A picker's wrist turns 90 degrees when air pushes this piston to and fro. It slides in a hard-anodised bore, 20 mm across and 66 mm long, but wider over the last 1.65 mm at each end for the cap's seal, with air at either end: 0.5 MPa as a rule, 0.7 MPa at most, and not always dry. Measured from the bore's middle, urethane-tipped stops stand 32.4 mm to each side. The piston drives a steel pinion of module 1 with 18 teeth and a 16 mm face, whose axis crosses at 15 mm from the bore's. The pinion reaches in through a window that extends 9.2 mm to each side of the middle. No air may leak into that window. The wrist needs about 1 N m. One per picker makes 300 a year.

A quarter turn of an 18 mm pitch circle is 14.1 mm of travel, and the stops are 64.7 mm apart, so the piston is 50.6 mm long. It is turned from stainless 303, which stands wet air, and its rack is cut afterwards.

The steel must not touch the coated bore. Its body is 19.6 mm across and rides on two guide bands, in grooves 2.5 mm wide. Outside each band is an O-ring groove that starts 21 mm from the middle. At the end of travel it is still 13.9 mm away, so no seal crosses the window's edge at 9.2 mm.

The pitch line lies 6 mm from the axis, which meets the pinion's 9 mm radius. Seven gaps with 20-degree flanks cover the quarter turn, and the flat is cut deeper beside them, to 4.5 mm from the axis, so that the pinion's tips, which reach to 5 mm, run clear.

At 0.5 MPa the push is 157 N. Less about 40 N of seal drag, on 9 mm, that leaves 1.05 N m.

The model, in build123d:

```python
"""Wrist piston."""

import math
from functools import cache
from build123d import *

WRIST_RANGE = 90
MODULE = 1
TEETH = 18
BACKLASH = 0.08
RACK_LINE = 6
RACK_RELIEF = 4.5
RACK_FLAT = 16.5
RACK_SEAL = 21
RACK_STROKE = math.pi * MODULE * TEETH * WRIST_RANGE / 360
RACK_L = 50.6
RACK_BAND = 17.5
BAND_GROOVE = (17, 2.5)
PISTON_D = 20
PISTON_PLAY = 0.4
SEAL_GROOVE = (16.5, 2.65)


def block(xs, ys, zs, mode=Mode.ADD):
    with Locations([(sum(xs) / 2, sum(ys) / 2, sum(zs) / 2)]):
        Box(abs(xs[1] - xs[0]), abs(ys[1] - ys[0]), abs(zs[1] - zs[0]), mode=mode)


def outline(*corners, plane=Plane.XY):
    """A face through corners (x, y) or (x, y, radius)."""
    with BuildSketch() as sketch:
        Polygon(*[c[:2] for c in corners], align=None)
        for x, y, radius in (c for c in corners if len(c) == 3):
            fillet(sketch.vertices().sort_by_distance((x, y, 0))[0], radius)
    face = sketch.sketch.face()
    return plane * (face if face.normal_at().Z > 0 else -face)


def spun(*corners):
    """Revolves corners (radius, z) about z."""
    revolve(outline(*corners, plane=Plane.XZ), Axis.Z)


RACK_GAPS = [RACK_STROKE / 2 + (k + 0.5) * math.pi * MODULE for k in range(-6, 1)]


@cache
def make_wrist_piston():
    """A double-ended piston along z with a rack on its +y side; it rides on two guide bands, clear of the bore."""
    r, end = (PISTON_D - PISTON_PLAY) / 2, RACK_L / 2
    grooves = [[(r, z), (root / 2, z), (root / 2, z + width), (r, z + width)] for z, (root, width) in ((RACK_BAND, BAND_GROOVE), (RACK_SEAL, SEAL_GROOVE))]
    half = [*grooves[0], *grooves[1], (r, end - 1), (r - 0.4, end), (0, end)]
    flank, wide = math.tan(math.radians(20)), math.pi * MODULE / 4 + BACKLASH / 2
    gap = [(RACK_LINE - 1.25 * MODULE, wide - 1.25 * MODULE * flank), (RACK_LINE + 1.2 * MODULE, wide + 1.2 * MODULE * flank)]
    with BuildPart() as piston:
        spun(*[(a, -z) for a, z in reversed(half)], *half)
        block((-r, r), (RACK_LINE + MODULE, r), (-RACK_FLAT, RACK_FLAT), Mode.SUBTRACT)
        for zs in ((-RACK_FLAT, RACK_GAPS[0]), (RACK_GAPS[-1], RACK_FLAT)):
            block((-r, r), (RACK_RELIEF, r), zs, Mode.SUBTRACT)  # room for the pinion's teeth beyond the rack
        for z in RACK_GAPS:
            extrude(outline(*[(y, z - w) for y, w in gap], *[(y, z + w) for y, w in reversed(gap)], plane=Plane.YZ), r, both=True, mode=Mode.SUBTRACT)
    return piston.part


result = make_wrist_piston()
```
